The fork carriage of a reach truck has two horizontal bars, each 780 mm long and 40 mm thick, one above the other with a gap of 263 mm. This part joins them at each end, flush with the bar ends and within their thickness. A load guard's 10 mm strap lies against its outer face and is held by an M12 screw 158 mm above the lower bar, in the middle of the bars' thickness. When the truck brakes, goods lean on the guard and that screw pushes forwards, along the bars' thickness, with 4.2 kN. Two go into each truck, 200 a year.

The gap and the bars fix the height at 263 mm and the width at 40 mm; the thickness is open. The guard's screw decides it. In 20 mm of plate an M12 has 20 mm of thread, so a 30 mm screw through the strap fills the hole and no nut is needed inside.

The part then works as a beam between the two bars. 4.2 kN at 158 mm from one end and 105 mm from the other gives 265 Nm. With the hole taken off, the section has 5,190 mm³, and the stress is 51 MPa. S355 takes that easily, and it's the same steel as the bars to which the part is welded.

It's cut by laser from 20 mm plate as a plain rectangle, then drilled and tapped.

The model, in OpenSCAD:

```openscad
// Carriage end. It is drawn at its height and depth in the truck: z is measured up from the floor, and the lower bar's top is at z = 827; y runs back from the load wheels' axle, and x through the plate.

$fn = 96;

FORK_T = 40;
FORK_FACE = 350;
BAR_Y = FORK_FACE + FORK_T;
BAR_H = 72;
BAR_T = 40;
BAR_Z = 755;
CLASS_2 = 407;
BAR_TOP = BAR_Z + CLASS_2;
REST_BOLT = [BAR_Y + 20, 985];
END_T = 20;
eps = 0.01;

difference() {
    translate([0, BAR_Y, BAR_Z + BAR_H])
        cube([END_T, BAR_T, CLASS_2 - 2 * BAR_H]);
    translate([-eps, REST_BOLT[0], REST_BOLT[1]])
        rotate([0, 90, 0])
            cylinder(d = 12, h = END_T + 2 * eps);
}
```
